- The moving half of a prosthetic ankle joint: carries the leg, and works a centring spring below the joint.
- Datum: centre of the joint, z up, x to the toe.
- Socket: spherical, 28.1 mm, greased; open above for a stem up to 19 mm and slotted below, 27 × 15 mm.
- Leg connector: split clamp with a 19 mm bore, z = 26 to 47.5. A 3.1 mm hole above it at x = -5 takes a 3 mm dowel that sets the direction.
- Spring: two flat shoes, 8 mm apart in use, 11.4 mm high, centred at z = -21.25. They stand closer before assembly and must be pushed apart from above.
- Spring chamber: x = ±17, floor at z = -27.5.
- Movement: 28° toe up, 15° toe down, 9.3° sideways.
- Loads: 2.8 kN down; 2.1 kN sideways from a shoe.
- 10 a year.

Stem, ball and spring lever share one axis, so the stud is turned in one piece from 7075 bar and the lever is milled from the stub under the ball. Hard anodising gives the ball its running face.

The 18.95 mm stem slides into the clamp. A blind hole in its end takes the dowel, so the lever can't be fitted askew.

The lever is a paddle 8 mm thick that ends at z = -25. Its front follows a 10 mm radius, but its back is cut off at x = -5.5. At 28° toe up that corner swings to x = -16.6 and just stays inside the chamber. Small chamfers at the tip part the shoes as it is pressed in.

The paddle's root is the weak section. 2,100 N at 7.9 mm on about 13 × 8 mm gives 120 MPa in plain bending, and the root has R 2, a quarter of the thickness, which raises that about 1.4 times, to an estimated peak of 170 MPa.

CAD program (build123d, mm):

```python
"""Ball stud."""

import math
from build123d import *

DRILL_POINT = 140
BALL_D = 28
STEM_D, STEM_PLAY, STEM_CHAMFER = 19, 0.05, 0.8
PADDLE_T, PADDLE_REAR, PADDLE_ROOT, PADDLE_END, PADDLE_FILLET, PADDLE_LEAD = 8, -5.5, -11.4, -25, 2, 1
PADDLE_NECK_D, PADDLE_D, PADDLE_FLARE = 16, 20, (-15, -17.5)
PADDLE_SIDE = [(PADDLE_NECK_D / 2, PADDLE_FLARE[0]), (PADDLE_D / 2, PADDLE_FLARE[1]), (PADDLE_D / 2, PADDLE_END + STEM_CHAMFER), (PADDLE_D / 2 - STEM_CHAMFER, PADDLE_END)]
DOWEL_D = 3
DOWEL_X = -5
DOWEL_DRILL = 7
PLATE_UNDER = 47.5


def drilled(d, depth, full=None, full_depth=0):
    """The room of a blind hole that goes down from the origin and ends in the drill's point; threads are shown at full size."""
    point = d / 2 / math.tan(math.radians(DRILL_POINT / 2))
    mouth = [(full / 2, 0), (full / 2, -full_depth), (d / 2, -full_depth)] if full else [(d / 2, 0)]
    with BuildPart(mode=Mode.PRIVATE) as hole:
        with BuildSketch(Plane.XZ):
            Polygon((0, 0), (0, -depth - point), (d / 2, -depth), *mouth[::-1], align=None)
        revolve(axis=Axis.Z)
    return hole.part


with BuildPart() as stud:
    Sphere(BALL_D / 2)
    Cylinder((STEM_D - STEM_PLAY) / 2, PLATE_UNDER, align=(Align.CENTER, Align.CENTER, Align.MIN))
    chamfer(stud.faces().sort_by(Axis.Z)[-1].edges(), STEM_CHAMFER)
    with BuildSketch(Plane.XZ):  # paddle
        Polygon((0, 0), (0, PADDLE_END), *PADDLE_SIDE[::-1], (PADDLE_NECK_D / 2, 0), align=None)
    revolve(axis=Axis.Z)
    for turn, face in ((0, PADDLE_T / 2), (90, -PADDLE_REAR), (180, PADDLE_T / 2)):  # its two flats and its back
        with BuildSketch(Plane.YZ.rotated((0, 0, turn))):
            with Locations((face, PADDLE_ROOT)):
                RectangleRounded(BALL_D, BALL_D, PADDLE_FILLET, align=(Align.MIN, Align.MAX))
            if turn != 90:
                with Locations((face, PADDLE_END)):  # parts the shoes on its way in
                    RegularPolygon(PADDLE_LEAD, 4)
        extrude(amount=BALL_D, both=True, mode=Mode.SUBTRACT)
    with Locations((DOWEL_X, 0, PLATE_UNDER)):
        add(drilled(DOWEL_D, DOWEL_DRILL), mode=Mode.SUBTRACT)

result = stud.part
```
